Two battery packs, each 76 x 190 x 61 mm and 1.98 kg, travel side by side on a carrier that slides by hand into a tray on a drone's tank. They have 2 mm between them and their middle at y = -12 mm; x = 0 is the tray's centre line and +y the rear, where the carrier goes in. The flat tray floor is 178 mm wide and runs from y = -121 to 152. In front, a bar's lip leaves 2.5 mm of height from y = -116.4 to -112, and opens to 3.7 mm at y = -108, round an 8 mm boss at y = -114. Behind, a turn latch stands 14 mm high at y = 104, with a 13 mm hub and wings 32 mm long. Three straps, 38 x 1.5 mm, hold the packs at y = -78, -12 and 54, and run under the carrier in a recess 164 mm wide and 1.6 deep. Landings reach 3 g. 3,000 a year.

The tray floor bears the weight round the recess, and the straps do in it, so the carrier only has to be flat, stiff and, at its front edge, thin enough for the lip: a 2.5 mm sheet of phenolic laminate, cut by router, as a laser chars it and drives off toxic fumes. It is 177 mm wide, which leaves 0.5 mm of flat floor on each side.

The front edge at y = -116 slides under the lip, and a notch that flares from 8.8 to 16 mm finds the boss. At the rear a slot of 38 x 13.5 mm drops over the latch: its length lies across the tray, so the wings pass one way and hold the plate after a quarter turn. To pass over the latch, the carrier goes under the lip tilted by 14 mm in 214, almost 4°. Over the lip's 4 mm the full sheet would take 2.5 + 4 x 14 / 214 = 2.76 mm of height and jam by 0.26 mm, and by more if it is thick. So the router also mills the top of its front 8 mm down to leave 2 mm, which takes 2.26 mm and passes with 0.24 mm to spare. Once flat, the edge has 0.5 mm of play under the lip, where the packs' weight holds it down.

Behind the latch a tab runs on to y = 175 as a handle, 23 mm past the floor. If it ended at y = 128, it would lie flat on the floor, which runs on 24 mm behind that, and no finger would get under it.

The packs with their gap are 154 mm wide, so the straps' slots lie 77.75 mm from the middle, close against them. A second row lies 10 mm further in, and a third in the middle. All are 42 mm long, as 38 mm with round ends would be too short for a 38 mm strap to pass flat. Twenty slanting slots take out about 5,000 mm² of sheet.

The part in CadQuery (millimetres):

```python
"""Battery plate."""

import math

import cadquery as cq

BATTERY, BATTERY_Y, BATTERY_SPACER = (76, 190, 61), -12, (48, 176, 2)
BATTERY_PLATE_T, BATTERY_PLATE_HALF, BATTERY_PLATE_ENDS, BATTERY_TAB = 2.5, 88.5, (-116, 90), (34, 175)
BATTERY_EDGE = (8, 2)  # the front edge, milled down to go under the lip tilted: length, thickness
STUD_D = 8
KEEPER_Y = -114
KEEPER_MOUTH = 16
PLATE_LOCK_Y = 104
LATCH_D = 13
LATCH_L = 32
STRAPS, STRAP_W, STRAP_T, STRAP_SLOT_PITCH = (-78, -12, 54), 38, 1.5, 10
PACKS_W = 2 * BATTERY[0] + BATTERY_SPACER[2]


def polar(r, angle):
    return r * math.cos(math.radians(angle)), r * math.sin(math.radians(angle))


front, rear = BATTERY_PLATE_ENDS
half = [(BATTERY_PLATE_HALF, front), (BATTERY_PLATE_HALF, rear), (BATTERY_TAB[0] + 8, rear), BATTERY_TAB]
outline = half + [(-x, y) for x, y in reversed(half)]
plan = cq.Sketch().polygon(outline + outline[:1]).vertices().fillet(10)
plate = cq.Workplane("XY").placeSketch(plan).extrude(BATTERY_PLATE_T)

for side in (1, -1):
    plate = plate.pushPoints(
        [(side * ((PACKS_W + STRAP_T) / 2 - inward), y) for y in STRAPS for inward in (0, STRAP_SLOT_PITCH)]
    ).slot2D(STRAP_W + 4, 3.5, 90).cutBlind(BATTERY_PLATE_T)
    plate = plate.cut(
        cq.Workplane("XY", origin=(side * 38, BATTERY_Y - 2, 0))
        .rarray(1, 17, 1, 10)
        .slot2D(52, 5, side * 35)
        .extrude(BATTERY_PLATE_T)
    )
plate = (
    plate.pushPoints([(0, y) for y in STRAPS])
    .slot2D(STRAP_W + 4, 3.5, 90)
    .cutBlind(BATTERY_PLATE_T)
    .pushPoints([(0, PLATE_LOCK_Y)])
    .slot2D(LATCH_L + 6, LATCH_D + 0.5)
    .cutBlind(BATTERY_PLATE_T)
)

# a flared notch finds the keeper's boss
throat, mouth, edge = STUD_D / 2 + 0.4, KEEPER_MOUTH / 2, front - KEEPER_Y
notch = (
    cq.Workplane("XY", origin=(0, KEEPER_Y, 0))
    .circle(throat)
    .extrude(BATTERY_PLATE_T)
    .polyline([polar(throat, 138), (-mouth, edge), (mouth, edge), polar(throat, 42)])
    .close()
    .extrude(BATTERY_PLATE_T)
)
plate = plate.cut(notch)

milled = cq.Workplane("XY", origin=(0, front, BATTERY_EDGE[1])).box(
    2 * BATTERY_PLATE_HALF, 2 * BATTERY_EDGE[0], BATTERY_PLATE_T, centered=(True, True, False)
)
result = plate.cut(milled)
```
